This plate closes the lower end of an air cylinder and seats it on a press head. Datum: centre of the mounting face, z up.

- Barrel, 73 mm outside and 63.5 mm bore, stands at z = 21.5 on a 66 × 2 O-ring. The piston comes down to z = 25, or onto this plate if the stroke stop has been taken off.
- Rod, 15.875 mm. Around it: U-cup to 22.2 mm, 3.2 high; bush 23.96 × 10; retaining ring in a 25.2 × 1.3 groove; cased wiper 25.4 × 4.8. All must come out through the mounting face.
- Four sleeve nuts on a 61.6 mm square, flush with the mounting face: heads 13 × 6, shanks 11. Each pulls 6 kN upward.
- Return air: G 1/8 fitting on the right at z = 10.75. It must still lift a piston that has landed.

Chamber pressure reaches 22.8 bar in a fault. Room is 88 mm front to back. Workshop air with oil mist. 300 a year.

The nut heads set the material. Each bears on a ring from 11.2 to 13 mm, so 6,000 N / 34 mm² = 175 MPa. That is too much for a soft cast alloy, so I mill the plate from 6061-T6.

The plate is 76.2 mm square. That leaves 0.7 mm between the 13.2 mm counterbores and the edge, and 0.4 mm at their chamfered mouths: thin, but the nuts press on the floor and not on that wall.

A 63.4 × 2.5 mm spigot centres the barrel. The O-ring groove is 1.5 mm deep, which squeezes the cord by a quarter.

The rod passage steps outward toward the mounting face: a 1.5 mm web, then 22.2, 24 and 25.4 mm seats. Once the wiper and the ring are out, bush and seal therefore slide out past the wider seats.

The port meets a 6 mm hole 24 mm off the axis. A ring groove, 7 mm wide and 1 mm deep, spreads the air under a landed piston.

CAD program (build123d, mm):

```python
"""Front plate. Mounting plate, with the return port. Wiper, ring, bush and seal are renewed from the mounting face, without opening the cylinder."""

from math import radians, tan
from build123d import *

plate_w, plate_t = 76.2, 21.5
bore = 63.5
lead_in = 0.5
edge_break = 0.3
spigot_d, spigot_h = bore - 0.1, 2.5
face_ring_id, face_ring_cord = 66, 2
face_groove_od, face_groove_w, face_groove_h = face_ring_id + 2 * face_ring_cord, 2.7, 1.5
web_hole_d, web_t = 16.5, 1.5
seal_seat_d, seal_seat_len = 22.2, 3.5  # for a U-cup 5/8 x 7/8 x 1/8
bush_seat_d = 24
bush_len = 10
ring_groove_d, ring_groove_w, ring_land = 25.2, 1.3, 1.2  # DIN 472 for a bore of 24
wiper_seat_d = 25.4
wiper_lead = 0.8
bush_floor = web_t + seal_seat_len  # from the spigot's face, like the next two
ring_floor = bush_floor + bush_len
wiper_floor = ring_floor + ring_groove_w + ring_land
port_d = 9.728
port_thread_len, port_drill_d, port_drill_len = 9, 8.8, 17
air_hole_d, air_hole_x = 6, 24
air_groove_w, air_groove_h = 7, 1  # lets the return air under a piston that has landed on the front plate
tie_square = 61.6
sleeve_head_h = 6
sleeve_seat_d = 13.2
sleeve_hole_d = 11.2
corners = [(x * tie_square / 2, y * tie_square / 2) for x, y in ((-1, -1), (1, -1), (1, 1), (-1, 1))]
STANDING = (Align.CENTER, Align.CENTER, Align.MIN)


def half_section(*points, plane=Plane.XZ):
    """A closed outline of (radius, height) points, to be revolved about the plane's upright axis."""
    with BuildSketch(plane) as sketch:
        with BuildLine():
            Polyline(*points, close=True)
        make_face()
    return sketch.sketch


def drill_point(d, angle=140):
    return d / 2 / tan(radians(angle / 2))


def bore_section(face, way, *steps, lead=lead_in, point=0):
    """A stepped hole that enters the face at that height and runs along way; steps are (diameter, depth), and its mouth has a lead-in."""
    outline, last = [(0, 0), (steps[0][0] / 2 + lead, 0)], lead
    for d, depth in steps:
        outline += [(d / 2, last), (d / 2, depth)]
        last = depth
    outline.append((0, last + point))
    return half_section(*((r, face + way * depth) for r, depth in outline))


def ring_section(outer_d, inner_d, z0, z1, outer_lead=0, inner_lead=0):
    """A ring from z0 to z1, chamfered at both ends."""
    def wall(r, lead):
        return [(r + lead, z0), (r, z0 + abs(lead)), (r, z1 - abs(lead)), (r + lead, z1)] if lead else [(r, z0), (r, z1)]
    return half_section(*wall(outer_d / 2, -outer_lead), *reversed(wall(inner_d / 2, inner_lead)))


def cutter(section):
    """The solid of a hole, to be placed and taken away."""
    with BuildPart() as hole:
        revolve(section, Axis.Z)
    return hole.part


def barrel_seat(face, way):
    """Spigot and O-ring groove on a plate's face; way points into the barrel."""
    r, top = spigot_d / 2, face + way * spigot_h
    revolve(half_section((0, face), (r, face), (r, top - way * edge_break), (r - edge_break, top), (0, top)), Axis.Z)
    revolve(ring_section(face_groove_od, face_groove_od - 2 * face_groove_w, *sorted((face, face - way * face_groove_h))), Axis.Z, mode=Mode.SUBTRACT)


def rod_passage(face, way, length):
    """From a spigot's face: the hole through the web, and the seats of seal, bush and retaining ring, which are open toward the far side."""
    revolve(bore_section(face, way, (web_hole_d, length), lead=edge_break), Axis.Z, mode=Mode.SUBTRACT)
    revolve(bore_section(face + way * bush_floor, -way, (seal_seat_d, seal_seat_len), lead=edge_break), Axis.Z, mode=Mode.SUBTRACT)
    revolve(bore_section(face + way * length, -way, (bush_seat_d, length - bush_floor), lead=edge_break), Axis.Z, mode=Mode.SUBTRACT)
    revolve(ring_section(ring_groove_d, web_hole_d, *sorted((face + way * ring_floor, face + way * (ring_floor + ring_groove_w)))), Axis.Z, mode=Mode.SUBTRACT)


def air_port(side, face):
    """A pipe thread in the +x or -x side, and the hole that joins it to the spigot's face at that height."""
    with Locations(Plane((side * plate_w / 2, 0, plate_t / 2), z_dir=(side, 0, 0))):
        add(cutter(bore_section(0, -1, (port_d, port_thread_len), (port_drill_d, port_drill_len), lead=edge_break, point=drill_point(port_drill_d))), mode=Mode.SUBTRACT)
    with Locations((side * air_hole_x, 0)):
        add(cutter(bore_section(face, 1 if face < 0 else -1, (air_hole_d, spigot_h + plate_t / 2), lead=edge_break, point=drill_point(air_hole_d))), mode=Mode.SUBTRACT)


def sleeve_seats(face, way):
    """Four counterbored holes from a plate's outer face; the sleeve nuts lie flush, so that a mounting screw clamps its nut solidly to the press."""
    with Locations(*corners):
        add(cutter(bore_section(face, way, (sleeve_seat_d, sleeve_head_h), (sleeve_hole_d, plate_t), lead=edge_break)), mode=Mode.SUBTRACT)


with BuildPart() as plate:
    Box(plate_w, plate_w, plate_t, align=STANDING)
    barrel_seat(plate_t, 1)
    rod_passage(plate_t + spigot_h, -1, wiper_floor)
    revolve(bore_section(0, 1, (wiper_seat_d, plate_t + spigot_h - wiper_floor), lead=wiper_lead), Axis.Z, mode=Mode.SUBTRACT)
    air_port(1, plate_t + spigot_h)
    revolve(ring_section(2 * air_hole_x + air_groove_w, 2 * air_hole_x - air_groove_w, plate_t + spigot_h - air_groove_h, plate_t + spigot_h), Axis.Z, mode=Mode.SUBTRACT)
    sleeve_seats(0, 1)

result = plate.part
```
